Robots and gauges need a physical mark for the centre of a wafer station, and this part provides it.

- It stands on the station's flat aluminium deck, 8 mm thick there, over a reamed 8 mm through bore on the wafer axis. The deck has two M3 through threads, 15 mm to the right and left of that axis.
- Gauge hubs fit over a 6 mm diameter, with its tip 14 mm above the deck.
- Wafers are centred within ±0.2 mm, so the mark should use up no more than a tenth of that, and return to its place if it is taken off.
- While the fingers are set, the whole closing force, up to 20.7 N, can push the gauge against the tip from one side.
- The lowest wafer lies 25.5 mm above the deck. Keep everything below 16 mm, for the robot's blade.
- Clean downflow; wiped with alcohol.
- 150 pieces a year.

What counts here is that the 6 mm pin is concentric with the spigot that locates it. Both are therefore turned in one chucking, together with the flange between them.

The spigot is turned to 8 g6, 7.986 to 7.995 mm, and drawn at 7.99 mm. A bore reamed to H7 can measure 8.015 mm, and the axis is then off by at most (8.015 - 7.986)/2 = 0.0145 mm, within the 0.02 mm allowed. A looser spigot of 7.97 mm would do in a bore of exactly 8 mm, but in the largest it would let the axis be off by 0.0225 mm. The spigot is 5 mm long and stays within the deck.

A flange 40 mm across and 2 mm thick keeps the pin upright: a 0.01 mm speck under its rim moves the tip by only 0.01 x 14/40 = 0.004 mm. Two M3 screws, 15 mm either side of the axis, hold it down.

The pin stands 12 mm above the flange. Pushed with 20.7 N at the tip, it is stressed to 20.7 x 12/21.2 = 12 MPa and bends about 0.001 mm.

Stainless 303 turns well and, passivated, stands wiping without a coating that would alter the fits.

The part in CadQuery (millimetres):

```python
"""Teaching pin."""

import cadquery as cq

CLEAR = {2: 2.4, 2.5: 2.9, 3: 3.4, 4: 4.5, 5: 5.5}
LEAD_IN = 0.3
TEACH_D, TEACH_H, TEACH_FLANGE, TEACH_FLANGE_T, TEACH_SCREW_X = 6, 14, 40, 2, 15
TEACH_SPIGOT, SPIGOT_L, SPIGOT_PLAY = 8, 5, 0.01  # the spigot is turned to 8 g6, for a bore reamed to H7


def spigot_end(bore):
    """The profile of a spigot that hangs from z = 0."""
    radius = (bore - SPIGOT_PLAY) / 2
    return [(0, -SPIGOT_L), (radius - 0.5, -SPIGOT_L), (radius, 0.5 - SPIGOT_L), (radius, 0)]


flange, pin = TEACH_FLANGE / 2, TEACH_D / 2
profile = [
    *spigot_end(TEACH_SPIGOT),
    (flange, 0),
    (flange, TEACH_FLANGE_T),
    (pin, TEACH_FLANGE_T),
    (pin, TEACH_H - LEAD_IN),
    (pin - LEAD_IN, TEACH_H),
    (0, TEACH_H),
]

result = (
    cq.Workplane("XZ")
    .polyline(profile)
    .close()
    .revolve(360, (0, 0, 0), (0, 1, 0))
    .copyWorkplane(cq.Workplane("XY", origin=(0, 0, TEACH_FLANGE_T)))
    .pushPoints([(TEACH_SCREW_X, 0), (-TEACH_SCREW_X, 0)])
    .hole(CLEAR[3], TEACH_FLANGE_T)
)
```
